Please design the hub that drives the cord needle from its shaft. Lengths run forward from the end of the shaft's tube; angles are seen from the front, anticlockwise from the right.

- Shaft: tapers 1:10 toward the front, from 19.95 mm across at 1.1 mm. An M6 screw in its end pulls needle and hub up the taper.
- Key: 6 mm wide and 20 mm long, middle at 13.5 mm, top 12.5 mm from the axis, at -10°.
- Needle: a flat disc, 44.45 mm across, its rear face at 24.03 mm. Two 5 mm pins at 15.5 mm radius, at 80° and 260°, tie it to the hub.
- Behind: a 2 mm pack of shim rings, 28 mm across, with 0.1 mm of play. The hub runs against it.

The needle swings 106° and back at every tie. When the cord snaps it pulls 110 N at 225 mm, so 25 N m. The hub stands in the open, above wet produce. 300 a year.

Play between needle and shaft would show at the cord's eye, more than 200 mm out. The hub therefore sits on the taper without any. Its bore runs from 19.85 mm at the rear to 17.66 mm at the front, and the shaft's taper goes on 1 mm behind it, so that the hub bears over its full length. There is little room to draw it tight: 0.01 mm more in the bore lets the hub 0.1 mm further back, and that takes up all the play at the shims. The bore is therefore turned to a gauge, and the rear face is cut last, to leave the 0.1 mm with the screw tight.

A key backs up the friction. Taking all 25 N m alone, it would press on the hub with 25 / 0.0094 = 2.7 kN over 44 mm², about 60 MPa. The pin holes lie at 90° to the keyway, where they leave the most metal. Each pin carries 25 / 0.031 = 800 N, or 41 MPa in shear.

The hub is 21.93 mm long, to fill the space between shims and needle, and 44.45 mm across like the needle's disc. A 3 mm groove and a slightly smaller rear part shape the rim.

It is turned from stainless 303, which cuts freely and needs no coating near produce. The keyway is broached, the pin holes are reamed, and all but the bore is polished before the rear face is cut.

The model, in FreeCAD:

```python
"""Needle hub.

Z runs forward from the hub's rear face, which lies 2.1 mm forward of the tube's end; seen from the front, X points right and Y up.
NEEDLE_Y and the other places along the shaft are the machine's y, which runs rearward, with the tube's end at -110.
"""

from math import cos, radians, sin

import FreeCAD as App
import Part
from FreeCAD import Vector


def polar(radius, angle):
    return Vector(radius * cos(radians(angle)), radius * sin(radians(angle)), 0)


T8 = 7.94
END_PLAY = 0.1
PRESS = 0.02
KEYS = {11: (4, 2.5, 1.8), 17: (5, 3, 2.3), 18: (6, 3.5, 2.8), 20: (6, 3.5, 2.8)}  # DIN 6885: width, depth in shaft, in hub
NEEDLE_Y = -138
HUB_D = 44.45
HUB_PINS = [polar(15.5, 80), polar(15.5, 260)]
NEEDLE_REAR = NEEDLE_Y + T8 / 2
NEEDLE_KEY, NEEDLE_KEY_ANGLE = (20, -123.5, 20), -10  # shaft diameter, middle along the shaft, length
NEEDLE_SHAFT_D = 19.95
TUBE_FRONT = -110
NEEDLE_SHIMS = 4
NEEDLE_SHIM_T = 0.5
NEEDLE_SHIM_PACK = NEEDLE_SHIMS * NEEDLE_SHIM_T
HUB_REAR = TUBE_FRONT - END_PLAY - NEEDLE_SHIM_PACK
HUB_TAPER, TAPER_START = 1 / 10, HUB_REAR + 1  # the screw in the shaft's end draws needle and hub up the taper
UP = Vector(0, 0, 1)


def turned(profile):
    """Revolves (radius, z) corners about Z."""
    points = [Vector(x, 0, z) for x, z in profile]
    face = Part.Face(Part.makePolygon(points + points[:1]))
    return face.revolve(Vector(0, 0, 0), UP, 360)


def bore(d, z0, z1, places):
    return [Part.makeCylinder(d / 2, z1 - z0, Vector(p.x, p.y, z0)) for p in places]


def hub_keyway(d, z0, z1, angle=0):
    width, _, depth = KEYS[d]
    slot = Part.makeBox(d / 2 + depth, width, z1 - z0, Vector(0, -width / 2, z0))
    return slot.rotated(Vector(0, 0, 0), UP, angle)


def taper_r(y):
    return (NEEDLE_SHAFT_D - (TAPER_START - y) * HUB_TAPER) / 2


length, r = HUB_REAR - NEEDLE_REAR, HUB_D / 2
piece = turned([(taper_r(HUB_REAR), 0), (r - 0.7, 0), (r - 0.7, 11), (r - 3, 11), (r - 3, 14), (r, 14), (r, length), (taper_r(NEEDLE_REAR), length)])
piece = piece.cut(hub_keyway(NEEDLE_KEY[0], 0, length, NEEDLE_KEY_ANGLE))
piece = piece.cut(bore(5 - PRESS, 0, length, HUB_PINS))

result = piece
Part.show(result)
```
